Motor leads come out of the side of a moving carriage and end in a power inlet. They need an earthed housing that covers the joints and holds the inlet.

Datum, on the carriage's side face: y along travel from the middle, z up from the lower edge, depth outward.
- The face runs to y = ±67.5 and z = 42. M4 threads at y = −22.5 and 39.5, z = 28.
- Cover a grommet rim (13 mm diameter, 2 mm high) at y = 0, z = 7.5, and an earth screw with its lug at y = 22, z = 15.5, 6 mm high.
- Keep an M4 thread at y = 56, z = 28 free for a cable-chain bracket.
- Inlet: M16 × 1.5 thread, 10 mm long, 19 mm hexagon, pointing to +y. Fingers must reach round its plug, beyond the carriage's end.
- Inside, six leads lie in loops of 105 to 112 mm, so the inlet can be wired with the housing held off.
- An encoder cable passes below z = −10.
- 400 a year.

The inlet needs a real thread and the housing must conduct to earth, so I mill it from 6061 bar rather than fold sheet. The carriage's face closes the open side. To earth the box, its rim and the carriage's face under it must both be kept free of anodising.

The body is 100 mm long, 25.4 mm high and 25 mm deep. Its end lies level with the carriage's end, so the inlet stands beyond it, within reach of fingers. The pocket is 84 × 19.4 mm and 22 mm deep, which takes the grommet, the earth lug and the folded loops. Its 5 mm corners suit the cutter.

Most walls are 3 mm, but the ends are 8 mm, which gives the inlet about five turns of thread. The thread's axis lies 13.5 mm out, so the hexagon stays within the box's depth.

An ear, 4 mm thick, runs along the top with two 4.5 mm holes. It stops 20 mm short of the inlet's end and leaves the chain bracket's thread free.

CAD program (CadQuery, mm):

```python
"""Terminal box.

Here x points up, y along travel and z outward from the carriage's face.
The origin lies on that face, at the brief's y = 17.5, z = 10.5.
"""

import cadquery as cq

CLEAR = {3: 3.4, 4: 4.5, 5: 5.5, 6: 6.6, 8: 9}
BOX_L = 100
BOX_W = 25.4
BOX_T = 25
BOX_WALL = 3
BOX_END = 8
BOX_R = 5
EAR_W = 9.525
EAR_T = 4
EAR_NOTCH = 20
INLET_Z = 13.5
EAR_HOLES = [(17.5, -40), (17.5, 22)]
LOW = (True, True, False)
SOCKET_THREAD = 16


def box_pocket():
    return (
        cq.Workplane("XY")
        .box(BOX_W - 2 * BOX_WALL, BOX_L - 2 * BOX_END, BOX_T - BOX_WALL, centered=LOW)
        .edges("|Z")
        .fillet(BOX_R)
    )


def ear_notch():
    """Keeps the ear off the carriage's thread for the cable-chain bracket."""
    return (
        cq.Workplane("XY")
        .box(2 * EAR_W, 2 * EAR_NOTCH, EAR_T, centered=LOW)
        .edges("|Z")
        .fillet(BOX_R)
        .translate((BOX_W / 2 + EAR_W, BOX_L / 2, 0))
    )


ear = (
    cq.Workplane("XY")
    .box(EAR_W, BOX_L, EAR_T, centered=LOW)
    .translate(((BOX_W + EAR_W) / 2, 0, 0))
)
ear_holes = cq.Workplane("XY").pushPoints(EAR_HOLES).circle(CLEAR[4] / 2).extrude(EAR_T)
inlet = (
    cq.Workplane("XZ", origin=(0, BOX_L / 2, INLET_Z))
    .circle(SOCKET_THREAD / 2)
    .extrude(BOX_END + BOX_R)
)

box = (
    cq.Workplane("XY")
    .box(BOX_W, BOX_L, BOX_T, centered=LOW)
    .union(ear)
    .cut(box_pocket())
    .cut(ear_notch())
    .cut(ear_holes)
    .cut(inlet)
)

result = box
```
